In an electric cylinder, this part joins a belt housing below to a 63 mm square barrel above and holds the ball screw's bearings. Take the housing's top face as zero. The housing has a 44 mm bore, 8 deep, on whose floor two 35 mm bearings stand, 22 high together, with a 0.5 shim on top; their outer rings must be clamped. The barrel starts at 25 and is bored to 51 mm for 3.5. Four M6 screws on a 46.5 mm square come up from the housing into the barrel. The 20 mm screw passes through the middle. A rubbery bumper, 44 across with a 26 hole, stands with its foot at 18 and needs room to bulge. Leg thrust, up to 5.7 kN, presses the bearings onto the housing's floor. 300 a year, indoors.

Screw, housing and barrel have to share one axis, so the block carries a spigot at each end: 43.95 mm into the housing and 50.9 mm into the barrel. It is milled from 6061-T6 in two set-ups, with the lower spigot, the bearings' seat and the face that it stands on cut in the first.

The lower spigot stops 0.2 mm short of the housing's floor. The 35 mm seat is 22.3 deep, so bearings and shim fill the space exactly and a picked shim lets the tie screws nip the outer rings. Thrust goes straight into the housing; the block only holds the bearings down.

Above them a web of 3.5 mm remains, with a 29 mm hole for the screw. It carries the bumper in a 47 mm recess, which leaves 1.5 mm all round for bulging. The four 6.6 mm holes go straight through.

CAD program (CadQuery, mm):

```python
"""Bearing block. z = 0 lies 55 below the housing's top face."""

import cadquery as cq

CLEAR = {3: 3.4, 4: 4.5, 5: 5.5, 6: 6.6, 8: 9, 10: 11}  # clearance holes, ISO 273 medium
HOUSING_Z = (-18, 55)
BARREL = 63
BARREL_R = 3
BLOCK_TOP = 80
TIE_SQUARE = 46.5  # ISO 15552, size 50
BARREL_SEAT = 51  # bored at each end
REGISTER_D = BARREL_SEAT - 0.1
BLOCK_REGISTER = 3
THRUST, THRUST_Z, THRUST_WAY = (15, 35, 11), 47, 29  # a matched pair of 7202 B, back to back
THRUST_SHIM = (25, 0.5)  # DIN 988, picked so that the tie screws nip the outer rings by 0.02 to 0.05
PILOT_SEAT, PILOT_Z = 44, THRUST_Z + 0.2  # the bearing block's pilot in the housing
BUMPER_Z, BUMPER_ROOM = 73, 47  # the bumper stands in a recess, with room to bulge
RUNNING = 0.05
LEAD_IN = 0.5

PILOT_D, THRUST_SEAT_L = PILOT_SEAT - RUNNING, THRUST_Z + 2 * THRUST[2] + THRUST_SHIM[1] - PILOT_Z

bottom, top = HOUSING_Z[1], BLOCK_TOP + BLOCK_REGISTER
result = (
    cq.Workplane("XY", origin=(0, 0, bottom))
    .rect(BARREL, BARREL)
    .extrude(BLOCK_TOP - bottom)
    .edges("|Z")
    .fillet(BARREL_R)
    # register
    .faces(">Z")
    .workplane()
    .circle(REGISTER_D / 2)
    .extrude(BLOCK_REGISTER)
    .faces(">Z")
    .edges()
    .chamfer(LEAD_IN)
    # pilot and bearing seat, each with a lead-in at the end face
    .faces("<Z")
    .workplane()
    .circle(PILOT_D / 2)
    .extrude(bottom - PILOT_Z)
    .faces("<Z")
    .workplane()
    .circle(THRUST[1] / 2)
    .cutBlind(-THRUST_SEAT_L)
    .faces("<Z")
    .edges()
    .chamfer(LEAD_IN)
    # bumper recess and the way through
    .faces(">Z")
    .workplane()
    .cboreHole(THRUST_WAY, BUMPER_ROOM, top - BUMPER_Z)
    # tie screws
    .faces(">Z")
    .workplane()
    .rarray(TIE_SQUARE, TIE_SQUARE, 2, 2)
    .hole(CLEAR[6])
)
```
